A chest of drawers stands on four legs, and this is the one at the right rear. All positions are in mm back from the case front and up from the floor; the case side's outer face is the side datum.

- Foot: an M8 leveller in a sleeve 11 across and 22 long, upright at 412 back. Its pad is 5 high.
- Top: meets a rail 30 thick on a slant from 357.6 back, 254 up to 391.5 back, 290 up. Two 8 mm pins, 264 up and 6.5 either side of mid-thickness, reach 20 in.
- A cross-bearer ends at the side datum, 387 back and 181 up, with two 8 mm pins 13 apart, 20 long.
- A 10 mm tie rod enters from the front, 57 up, by 14.
- A 4 × 40 screw comes through the 20 mm case side, 379 back and 238 up.
- Up to 1,050 N on the foot.
- Nothing behind 440.
- 600 a year.

The foot has to stand well behind the top joint, so the leg leans: its rear edge slopes 6.5° and reaches 424 back at the foot. It is solid oak, 30 thick, with the grain along the leg, and tapers from 38 at the top to 24 at the foot.

At the case screw's height the foot is 33 mm off the leg's middle. Without help from the rod that is 1,050 × 33 = 35,000 N mm, or about 5 MPa in bending. At the bearer's pin holes it is about 6 MPa.

The foot's width is settled by the sleeve. Its 11.1 mm hole is upright while the leg leans, and at the hole's top 3.9 mm of oak remains behind it. The rod's hole is 10.3 × 15.5, with room for coating and glue. The pins get 8.1 mm holes 21 deep, and the screw a 2.8 mm pilot. The leg is routed from both faces with 5 mm rounds, then bored.

The part in OpenSCAD (millimetres):

```openscad
// Right rear leg.

$fn = 96;
eps = 0.001;

DEPTH = 440;
CASE_Z = 191;
PANEL = 20;  // thickness of the case side
DOWEL_D = 8;
LONG_DOWEL_L = 40;
DOWEL_HOLE = DOWEL_D + 0.1;
GLUE_ROOM = 1;
BASE_BORE = LONG_DOWEL_L / 2 + GLUE_ROOM;
BASE_DOWELS = [-6.5, 6.5];
PILOT = 2.8;
FRAME_SCREW_L = 40;
FRAME_T = 30;
FRAME_TOP = 290;
FRAME_RAIL_H = 36;
LEG_TOP_W = 38;
LEG_FOOT_W = 24;
CORNER_R = 20;
CROOK_R = 8;
ROUND_R = 5;
RAKE = 6.5;  // of the leg's outer edge
FOOT_SPAN = 384;
PAD_H = 5;
INSERT_D = 11;  // M8 glue-in sleeve that stands on the floor of its hole
INSERT_L = 22;
INSERT_HOLE = INSERT_D + 0.1;
ROD_Z = 57;
ROD_HOLE = 10.3;  // room for coat and glue
ROD_IN = 14;
CROOK_Z = FRAME_TOP - FRAME_RAIL_H;
MITRE_DOWEL_Z = CROOK_Z + 10;
LEG_SCREW_Z = 238;  // below the lowest slide, where a screwdriver reaches it
BEARER_H = 20;
BEARER_Z = CASE_Z - BEARER_H / 2;
FOOT_Y = (DEPTH + FOOT_SPAN) / 2;

// the profiles run on past the foot and the rail's end, where the frame is cut square
RUN_ON = 2 * CORNER_R;
END_Y = DEPTH / 2 - RUN_ON;
END_Z = PAD_H - RUN_ON;
ROUND_STEPS = $fn / 4;

function leg_outer(z) = FOOT_Y + LEG_FOOT_W / 2 - (z - PAD_H) * tan(RAKE);

function leg_inner(z) =
    leg_outer(z) - (LEG_FOOT_W + (LEG_TOP_W - LEG_FOOT_W) * (z - PAD_H) / (CROOK_Z - PAD_H));

function leg_middle(z) = (leg_outer(z) + leg_inner(z)) / 2;

function mitre_y(z) =
    leg_inner(CROOK_Z)
    + (leg_outer(FRAME_TOP) - leg_inner(CROOK_Z)) * (z - CROOK_Z) / FRAME_RAIL_H;

// the rounding at step i: distance from the edge, and depth below the side
function round_inset(i) = ROUND_R * (1 - cos(90 * i / ROUND_STEPS));
function round_depth(i) = ROUND_R * (1 - sin(90 * i / ROUND_STEPS));

// Stands a y-z drawing up, with its thickness along x.
module upright() {
    rotate([90, 0, 90]) children();
}

module outer_profile(inset) {
    offset(r = CORNER_R - inset)
        offset(delta = -CORNER_R)
            polygon([
                [END_Y, FRAME_TOP],
                [leg_outer(FRAME_TOP), FRAME_TOP],
                [leg_outer(END_Z), END_Z],
                [END_Y, END_Z],
            ]);
}

module inner_profile(inset) {
    offset(r = CROOK_R + inset)
        offset(delta = -CROOK_R)
            polygon([
                [END_Y, CROOK_Z],
                [leg_inner(CROOK_Z), CROOK_Z],
                [leg_inner(END_Z), END_Z],
                [END_Y, END_Z],
            ]);
}

// The block within the outer edges, rounded on both sides.
module outer_block() {
    hull()
        for (i = [0 : ROUND_STEPS])
            translate([0, 0, round_depth(i)])
                linear_extrude(FRAME_T - 2 * round_depth(i))
                    outer_profile(round_inset(i));
}

// The opening between leg and rail, which flares towards both sides.
module opening() {
    translate([0, 0, ROUND_R - eps])
        linear_extrude(FRAME_T - 2 * ROUND_R + 2 * eps)
            inner_profile(0);
    for (side = [0, 1])
        translate([0, 0, side * FRAME_T])
            mirror([0, 0, side])
                for (i = [0 : ROUND_STEPS - 1])
                    hull()
                        for (j = [i, i + 1])
                            translate([0, 0, round_depth(j) - eps])
                                linear_extrude(eps)
                                    inner_profile(round_inset(j));
}

// The rear half of the right-hand frame, which the mitre parts into leg and rail.
module frame() {
    // all round both sides, but not at the foot or across the rail
    intersection() {
        upright()
            difference() {
                outer_block();
                opening();
            }
        translate([-1, DEPTH / 2, PAD_H])
            cube([FRAME_T + 2, DEPTH / 2, FRAME_TOP]);
    }
}

// The room inside the mitre.
module rail_zone() {
    low = CROOK_Z - CROOK_R;
    high = FRAME_TOP + 1;
    translate([-1, 0, 0])
        upright()
            linear_extrude(FRAME_T + 2)
                polygon([
                    [DEPTH / 2 - 1, low],
                    [mitre_y(low), low],
                    [mitre_y(high), high],
                    [DEPTH / 2 - 1, high],
                ]);
}

module screw_hole() {
    translate([-eps, leg_middle(LEG_SCREW_Z), LEG_SCREW_Z])
        rotate([0, 90, 0])
            cylinder(d = PILOT, h = FRAME_SCREW_L - PANEL + 2 + eps);
}

// the holes in sloping faces run both ways, to open fully
module mitre_holes() {
    for (x = BASE_DOWELS)
        translate([FRAME_T / 2 + x, mitre_y(MITRE_DOWEL_Z), MITRE_DOWEL_Z])
            rotate([90, 0, 0])
                cylinder(d = DOWEL_HOLE, h = 2 * BASE_BORE, center = true);
}

module bearer_holes() {
    for (y = BASE_DOWELS)
        translate([-eps, leg_middle(BEARER_Z) + y, BEARER_Z])
            rotate([0, 90, 0])
                cylinder(d = DOWEL_HOLE, h = BASE_BORE + eps);
}

module rod_hole() {
    translate([FRAME_T / 2, leg_inner(ROD_Z), ROD_Z])
        rotate([90, 0, 0])
            cylinder(d = ROD_HOLE, h = 2 * (ROD_IN + 1.5), center = true);
}

module insert_hole() {
    translate([FRAME_T / 2, FOOT_Y, PAD_H - eps])
        cylinder(d = INSERT_HOLE, h = INSERT_L + eps);
}

difference() {
    frame();
    rail_zone();
    screw_hole();
    mitre_holes();
    bearer_holes();
    rod_hole();
    insert_hole();
}
```
